- Body of a disposable chromatography column for at least 40 mL of silica.
- Datum: the face by which it hangs in its holder, z up. The bench is at z = -154.
- Holder: sprung arms clasp a 37 mm diameter from z = 0 to -15 and carry whatever is wider above them.
- Cap: M46 x 3 inside thread from z = 7 up, ceiling at z = 22.5. Its plug, at most 28 mm across, reaches down to z = 4, with an O-ring at z = 7.
- Two porous frits, 28.3 x 3 mm, pressed into a 28 mm bore; the upper one's underside is at z = 1. Liquid must gather freely under the lower one.
- Outlet: male Luer cone to ISO 80369-7 inside a bought lock ring, 11 mm across and 10 mm long. Fittings reach 30 mm below the cone's tip.
- Pressure: 20 bar; a relief valve opens at 33 bar if control fails.
- Water, alcohols, heptane, ethyl acetate, for one use.
- 800 a year.

Pressure sets the wall, and silica volume the length. I mould the barrel in medical PP, which stands these solvents for a single use.

- **Wall:** 4.5 mm. At 20 bar it carries 2.0 x (18.5² + 14²) / (18.5² - 14²) = 7.4 MPa, and 12 MPa at 33 bar.
- **Length:** 76.5 mm between the frits x 616 mm² = 47 mL.
- **Floor:** 3.5 mm thick. Twelve ribs, 1 mm high, hold the frit off it so that liquid runs to the outlet.
- **Top:** a chamfer leads the O-ring into the bore. The threaded collar is hollow, with twelve ribs inside, as a solid one would sink and distort.
- **Shoulder:** 42 mm across, it rests on the holder's arms.
- **Foot:** cored 10 mm deep and ribbed for the same reason. A socket round the Luer cone takes the lock ring, which is welded in; the cone's tip stands 2.2 mm proud.

Slides form the outside thread, and a straight core the bore.

The model, in build123d:

```python
"""Small barrel."""

from build123d import *

SMALL = dict(r=18.5, below=93, above=7, thread=46, skirt=19, dome=15, rib=2.2, foot=10, bar=20, reach=56, arm=2.6, tip=5, past=20)
FRIT_GAP = 1
BARREL_WALL = 4.5
COLUMN_WALL = 3.5
LUER_L = 9
LUER_TIP = 3.94
LUER_MOUTH = 4.31
LUER_TAPER = 0.06
LUER_PROUD = 2.2
LUER_IN = (LUER_MOUTH - LUER_TIP) / LUER_TAPER


def spin(points, mode=Mode.ADD):
    """An outline of (r, z), revolved about z."""
    revolve(Plane.XZ * outline(points), Axis.Z, mode=mode)


def outline(points):
    with BuildSketch() as sketch:
        with BuildLine():
            Polyline([p[:2] for p in points], close=True)
        make_face()
        for u, v, r in (p for p in points if len(p) == 3):
            fillet(sketch.vertices().sort_by_distance((u, v, 0))[0], r)
    return sketch.sketch


def rounded(w, h, r, at=(0, 0)):
    with BuildSketch() as sketch, Locations(at):
        RectangleRounded(w, h, r) if r else Rectangle(w, h)
    return sketch.sketch


def drafted(sketch, z0, z1, draft):
    """A sketch drawn from z0 to z1, narrowing on its way."""
    body = extrude(sketch, abs(z1 - z0), taper=draft, mode=Mode.PRIVATE)
    return Pos(0, 0, z0) * (body if z1 > z0 else body.mirror(Plane.XY))


def make_barrel(r, below, above, thread, skirt, foot, **_):
    w, rim, root, tip = COLUMN_WALL, above + skirt - COLUMN_WALL, (LUER_TIP + LUER_TAPER * LUER_L) / 2, -below - LUER_PROUD
    bore, mouth, crest, floor, step = r - BARREL_WALL, thread / 2 - w, thread / 2 - 0.3, foot - below, above + 1 + w
    ribs = [drafted(rounded(r - 8.5, 2, 0, (r / 2 + 2.25, 0)), floor + 0.5, -below, 0.6),  # under the floor and in the collar
            drafted(rounded(mouth - bore, 2, 0, ((mouth + bore) / 2 + 1, 0)), step - 0.5, rim - 1, 0.6),
            drafted(rounded(bore - 4, 1.2, 0, (bore / 2 + 2.5, 0)), floor + w - 0.5, floor + w + FRIT_GAP, 1)]  # the flow gathers between these, under the frit
    with BuildPart() as part:
        spin([(1.1, tip), (LUER_TIP / 2, tip), (root, tip + LUER_L), (3, tip + LUER_L),
              # the male Luer's lock ring is bought and welded into this socket, which spares the barrel's mould an unscrewing core
              (3, tip + LUER_IN + 6), (5.5, tip + LUER_IN + 6), (5.6, -below), (7.3, -below), (7.45, floor),
              (r - 3, floor), (r - 2.7, -below), (r, -below, 1.2), (r, 0), (r + 2.5, 0), (r + 2.5, 2), (r, 2), (r, above + 1), (crest, above + 1),
              (crest, rim, 1.2), (mouth, rim), (mouth, step), (bore + 0.8, step), (bore, step - 1.4), (bore, floor + w, 0.9), (1.5, floor + w)])
        with PolarLocations(0, 12):
            add(ribs)
    return part.part


result = make_barrel(**SMALL)
```
